A pipette's head must turn on its handle to any angle, stay there, and come off without tools; this part holds it on and supplies the friction. Measured down from the handle's lower face, the handle has an 18 × 1 mm male thread for 9 mm, then a plain spigot of at most 16.5 mm to 23 mm; the head's flange, 16.2 mm across and 2.4 mm thick, bears on the spigot's end, and round the 11.5 mm stem below it a greased rubber ring of 2 mm cord must be squeezed by a quarter. Throwing off tips pulls the head down with up to 45 N; an ejector slides past 11.7 mm from the axis, a collar of 23.8 mm bore surrounds everything below 14.7 mm, the head's body starts at 30 mm, the outside is wiped with 70% ethanol, and 8,000 are made a year.

How tightly the user turns the nut should not decide the friction. Its top face therefore seats on the handle, and its inner lip lies 26.9 mm lower: 23 mm of spigot, 2.4 mm of flange and 1.5 mm for the 2 mm ring. The squeezed ring should press with about 85 N, an estimate to be tested. That exceeds the 45 N pull, so the flange stays on the spigot.

The lip is 2.4 mm thick and carries 85 / (π × 16.5 × 2.4) = 0.7 MPa in shear. Its 11.9 mm bore clears the stem.

The upper 15 mm is the grip, 23 mm across at most to pass inside the ejector, with eight flutes that deepen to 1 mm. Below it a skirt under 20 mm across, with a wall of about 1.5 mm, reaches down inside the collar.

PC-ABS is moulded on a core that unscrews, which forms the 10 mm of thread. Its resistance to ethanol is to be tested.

CAD program (FreeCAD, mm):

```python
"""Coupling nut."""

from math import degrees
import FreeCAD as App
import Part
from FreeCAD import Vector

NUT_D, NUT_END_D, NUT_H, NUT_FLUTES, FLUTE_R, FLUTE_START, FLUTE_DEPTH = 23, 22, 15, 8, 3.6, 3.4, 1
SPIGOT_D = 18
SPIGOT_THREAD = 9
SPIGOT_L = 23
SPIGOT_END_D = 16.2
STEM_D = 11.5
STEM_FLANGE_H = 2.4
RING_GAP = 1.5
NUT_LIP = 2.4


def spun(*points):
    """Revolves an outline of (radius, z) about Z."""
    corners = [Vector(x, 0, z) for x, z in points]
    outline = Part.Face(Part.makePolygon(corners + corners[:1]))
    return outline.revolve(Vector(0, 0, 0), Vector(0, 0, 1), 360)


r, end, bore, lip = NUT_D / 2, NUT_END_D / 2, SPIGOT_D / 2, -SPIGOT_L - STEM_FLANGE_H - RING_GAP
room, skirt = SPIGOT_END_D / 2 + 0.15, end - FLUTE_DEPTH - 0.1
start = r - (r - end) * FLUTE_START / NUT_H
lean = degrees((start - end + FLUTE_DEPTH) / (NUT_H - FLUTE_START))

nut = spun((bore, 0), (r - 0.4, 0), (r, -0.4), (end, -NUT_H), (room + 0.15, -NUT_H), (room + 0.2, -SPIGOT_THREAD - 1.5), (bore, -SPIGOT_THREAD - 1))

flute = Part.makeCylinder(FLUTE_R, 2 * NUT_H, Vector(0, 0, -NUT_H))
flute.rotate(Vector(0, 0, 0), Vector(0, 1, 0), lean)
flute.translate(Vector(start + FLUTE_R, 0, -FLUTE_START))
for i in range(NUT_FLUTES):
    nut = nut.cut(flute.rotated(Vector(0, 0, 0), Vector(0, 0, 1), i * 360 / NUT_FLUTES))

collar = spun((room + 0.15, -NUT_H), (skirt, -NUT_H), (skirt - 0.15, lip - NUT_LIP), (STEM_D / 2 + 0.2, lip - NUT_LIP), (STEM_D / 2 + 0.2, lip), (room, lip))  # inside the collar

result = nut.fuse(collar).removeSplitter()
Part.show(result)
```
